A contrabass clarinet has a U-shaped bend at each end of its body. The two legs of each bend need a tie. One design should serve both places.

Coordinates lie in the plane of the bend. x runs from the axis of the body's socket to the other leg; y runs away from the bend, and its zero lies 2 mm outside the socket's end, on the side of the bend.
- The socket is 45 mm across. Between its beads it is plain from y = 5 to 35.
- The other leg's axis is at x = 128. It is 36 mm across and straight to y = 94.
- A ferrule 14 mm long and 37.6 mm across joins two tubes on that leg. It lies somewhere between y = 13 and 38, depending on the place.
- At one end, key posts with 6.5 mm feet stand on the tie's faces at (80, 59) and (55, 45).
- Gripping the bend may load the legs with 80 N, together or apart.

The year's need is 40.

Since the ferrule's place varies, the tie holds the far leg on both sides of it: from y = 2 to 11 and from 56 to 92. In between, the outline draws back. This also backs up the soldered joint inside the ferrule.

On the socket it seats from y = 12 to 34, between the beads. That seat is 22 × 2.5 = 55 mm², so 80 N averages 1.5 MPa in the solder.

The tie is a flat 2.5 mm nickel silver plate, laser cut, buffed, soldered on edge and silver-plated. A flat plate needs no forming and gives the key posts a true face. The upper arm is broad enough for both post feet. Below, an arc opens the plate toward the bend and saves metal.

The model, in OpenSCAD:

```openscad
// Bow brace. From the socket (x = 0 is its axis, y = 0 lies 2 mm outside its end, toward the bend) to the other leg.

$fn = 192;

TUBE_R = 18;
BEND_R = 64;
SPAN = 2 * BEND_R;
SOCKET_R = 22.5;
PLATE = 2.5;

near = SOCKET_R;
far = SPAN - TUBE_R;

// Points of the clockwise arc from a to b about the centre c
function arc(c, a, b) =
    let (
        r = norm(a - c),
        start = atan2(a.y - c.y, a.x - c.x),
        end = atan2(b.y - c.y, b.x - c.x),
        sweep = (start - end + 360) % 360,
        n = ceil($fn * sweep / 360)
    )
    [for (i = [0:n]) let (t = start - sweep * i / n) c + r * [cos(t), sin(t)]];

// Clockwise arc from a through m to b
function three_point_arc(a, m, b) =
    let (
        u = m - a,
        v = b - a,
        d = 2 * (u.x * v.y - u.y * v.x),
        c = a + [v.y * (u * u) - u.y * (v * v), u.x * (v * v) - v.x * (u * u)] / d
    )
    arc(c, a, b);

// Clockwise arc of radius r from a to b, the shorter way
function radius_arc(a, b, r) =
    let (
        d = b - a,
        h = sqrt(r * r - d * d / 4),
        c = (a + b) / 2 + h * [d.y, -d.x] / norm(d)
    )
    arc(c, a, b);

module brace() {
    linear_extrude(PLATE, center = true)
        polygon(concat(
            three_point_arc([near + 3, 12], [62, 36], [far - 3, 2]),
            [[far, 2], [far, 11], [107, 20], [95, 37], [70, 47], [98, 60],
             [far, 56], [far, 92]],
            radius_arc([far - 2, 92], [98, 75], 28),
            [[near + 3, 34], [near, 34], [near, 12]]
        ));
}

brace();
```
